- Job: open and shut a filter holder's 5 mm drain by a quarter turn, and stay as set.
- Positions run along the plug's axis from the drain's axis, plus toward the handle.
- Seat: stainless, 1:6 taper, 10 mm across at 0, widening toward plus, from −7 to +9.
- Spring cup behind: 9.4 mm bore to −9, then 6.2 mm to −10.
- Spring: 6.8 mm inside, held between −10 and −15.6. It pulls 15 N on an M3 nut, 6.9 mm long, with a 6 mm neck 3.9 mm long in the spring.
- Handle: 6 mm rod at +20 with a knurled peg, 5.06 by 6 mm; its shoulder 5 mm off the axis. Along the drain means open.
- A finger 28 mm off the axis turns it with at most 8 N.
- Wear may draw it 2 mm deeper.
- It comes out by hand for ethanol and 121 °C steam.
- Yearly need: 2,000.

A tapered plug fills its seat, so no liquid stays behind it. On the 4.8° half angle, 15 N presses the faces with 15 / sin 4.8° = 180 N. With greased friction of 0.13 at 5 mm radius, that takes 0.12 N·m, or about 4 N at the finger. The same friction holds the setting.

It is turned from 316 bar. Stainless on stainless galls, so the taper is ground, lapped and greased.

The taper runs on to 12 mm across at +12, 3 mm beyond the seat, so the plug can sink 2 mm and still fill it. The 5 mm cross hole leaves 2.6 mm of closed face between the openings when shut.

A 6 mm tail passes through the cup and ends in a shoulder at −11.7. The nut tightens against it, which sets the spring's length. The handle's hole runs parallel to the cross hole, so the handle shows the flow.

The model, in CadQuery:

```python
"""Plug."""

import cadquery as cq

EDGE, LEAD_IN = 0.3, 0.5
PASSAGE_D = 5
SLOT_Y = 7
HEAD_D = 12
HEAD_END = 24.5
HANDLE_AT = 20
HANDLE_D = 6
PLUG_D, TAPER, DRAW = 10, 1 / 6, 2  # lapped and greased; it can sink in by DRAW as it wears
PEG_D = 5
HANDLE_SEAT = 5
PEG_HOLE_H = 7.5
TAIL_D = 6
THREAD_D = 3
RELIEF_D = 2.3
RELIEF_W = 1.1
CUP_FLOOR = 1
TAP_FITTED = 5.6
NUT_H = 6.9
NUT_NECK_H = 3.9
SPRING_SEAT = SLOT_Y + DRAW + CUP_FLOOR
NUT_SEAT = SPRING_SEAT + TAP_FITTED - NUT_NECK_H
TAIL_END = NUT_SEAT + NUT_H


def plug_radius(along):
    return (PLUG_D + TAPER * along) / 2


def plug_outside():
    r, tail, thread = HEAD_D / 2, TAIL_D / 2, THREAD_D / 2
    return [(thread - EDGE, -TAIL_END), (thread, EDGE - TAIL_END), (thread, -NUT_SEAT), (tail, -NUT_SEAT), (tail, -SLOT_Y), (plug_radius(-SLOT_Y), -SLOT_Y),
            (r, (HEAD_D - PLUG_D) / TAPER), (r, HEAD_END - LEAD_IN), (r - LEAD_IN, HEAD_END)]


body = (
    cq.Workplane("XZ")
    .polyline([(0, -TAIL_END), *plug_outside(), (0, HEAD_END)])
    .close()
    .revolve(360, (0, 0), (0, 1))
)

# the thread's relief
relief = (
    cq.Workplane("XY", origin=(0, 0, -NUT_SEAT))
    .circle(THREAD_D)
    .circle(RELIEF_D / 2)
    .extrude(-RELIEF_W)
)
passage = cq.Workplane("YZ").circle(PASSAGE_D / 2).extrude(HEAD_D / 2, both=True)

handle_seat = cq.Workplane("YZ", origin=(-HANDLE_SEAT, 0, HANDLE_AT))
peg_hole = handle_seat.circle(PEG_D / 2).extrude(PEG_HOLE_H)
handle = handle_seat.circle(HANDLE_D / 2 + 0.1).extrude(-HEAD_D)

result = body.cut(relief).cut(passage).cut(peg_hole).cut(handle)
```
